Air hoses and one cable have to climb the left wall of a chemical cabinet, from a level duct up to the pump shelf, without hanging loose in the fumes. There are up to two 8 mm hoses, four 4 mm hoses and a 5.6 mm cable.

Below, the level duct's top face is at z 1478 from the site floor. It has a 34 x 34 mm opening, centred 20 mm from the wall and 400 mm from the cabinet's front. Above, the shelf's underside is at z 1963, with a slot of 32 x 34 mm over the same spot. A chemical tube passes 53 mm from the wall just under the shelf. Wall, duct and shelf are polypropylene. The part carries no load. 80 are needed a year.

Square polypropylene tube, 40 x 40 x 3 mm, sawn to 485 mm, is the whole part. It fills the height between the level duct and the shelf and can be welded to the wall along a flat side, which round tube would not offer.

The 34 mm bore continues the opening below, so there is no ledge at that joint to catch a hose end as it is threaded through. All the hoses and the cable together take about 175 mm² of its 1,156 mm², which leaves room to pull in one more.

Against the wall it reaches out 40 mm and so passes the chemical tube with 13 mm to spare. Nothing has to enter or leave on the way up, so it needs no holes and no machining after the saw.

The part in OpenSCAD (millimetres):

```openscad
// Rising duct, upright on z = 0 about its own axis; SHELF_Z, SOFFIT_Z and DUCT_Z are heights from the site floor.

$fn = 96;

SHEET = 12;
SHELF_Z = 1975;
SOFFIT_Z = SHELF_Z - SHEET;
DUCT = 40;
DUCT_WALL = 3;
DUCT_Z = 1458;
DUCT_IN = DUCT / 2 - DUCT_WALL;

module duct_section(length) {
    linear_extrude(length)
        difference() {
            square(DUCT, center = true);
            square(2 * DUCT_IN, center = true);
        }
}

duct_section(SOFFIT_Z - DUCT_Z - DUCT / 2);
```
